Two sealed floats give an underwater vehicle its lift. Each is an aluminium tube, 80 mm outside and 76 mm inside, and this part closes either end for good.

Yearly need: 48, four per vehicle.

- Outside pressure 1.51 MPa, air inside at surface pressure.
- Any leak sinks the vehicle, and nobody opens a float again.
- Weight counts directly against lift.
- It may add up to 40 mm to the tube's length.
- The tether drags over the floats, so there must be nothing to catch it.
- Sea water; it is painted together with the tube.

A float that is never opened needs no seal, so the cap is welded on. I make it of 6061, which welds well, turned from bar: bored first, then crowned in soft jaws.

A flat end 2 mm thick over the full bore would see 1.25 × 1.51 × (38/2)² = 680 MPa and fail. I therefore round the cap with a 25 mm radius over its 26 mm length, which leaves a flat of only 15.5 mm radius in the middle. That flat can stay 2 mm thick: its stress lies between 68 MPa with a held rim and 113 MPa with a free one. The rounded outside also lets the tether slide off.

The wall thickens to 3.45 mm at the seam. A spigot, 5 mm long and 75.7 mm across, centres the cap in the tube and backs the weld.

While a float's second cap is welded on, the heated air inside needs a way out. Without a vent it can only escape through the molten end of the seam, and it leaves a pinhole there. One of each float's two caps, 24 a year, therefore gets a 2 mm hole through its wall, 8 mm from the seam; the other is left undrilled, and the program draws the one with the hole. Both seams are leak-tested through it once the float is cold; then it is welded shut and filed flush. This last weld is tested in water at 80 °C, before painting: the air inside, closed in at 20 °C, gains 0.02 MPa, and no bubbles may rise.

The part in CadQuery (millimetres):

```python
"""Float cap."""

import cadquery as cq

FLOAT_D = 80
FLOAT_WALL = 2
FLOAT_CAP = 26
VENT_D = 2  # only in one of each float's two caps, and welded shut last
VENT_Z = 8  # from the seam

r, spigot = FLOAT_D / 2, FLOAT_D / 2 - FLOAT_WALL - 0.15
bore = spigot - 1.3
crown = FLOAT_CAP - 1  # outer corner radius
hollow = FLOAT_CAP - 5  # inner corner radius
ceiling = FLOAT_CAP - FLOAT_WALL

outside = (
    cq.Workplane("XZ")
    .moveTo(0, FLOAT_CAP)
    .lineTo(r - crown, FLOAT_CAP)
    .tangentArcPoint((r, FLOAT_CAP - crown), relative=False)
    .lineTo(r, 0)
    .lineTo(spigot, 0)
    .lineTo(spigot, -5 + 0.5)
    .lineTo(spigot - 0.5, -5)
    .lineTo(0, -5)
    .close()
    .revolve(360, (0, 0), (0, 1))
)

inside = (
    cq.Workplane("XZ")
    .moveTo(0, ceiling)
    .lineTo(bore - hollow, ceiling)
    .tangentArcPoint((bore, ceiling - hollow), relative=False)
    .lineTo(bore, -5)
    .lineTo(0, -5)
    .close()
    .revolve(360, (0, 0), (0, 1))
)

# looking outward, along +Y
vent = cq.Workplane("XZ", origin=(0, 0, VENT_Z)).circle(VENT_D / 2).extrude(-r)

result = outside.cut(inside).cut(vent)
```
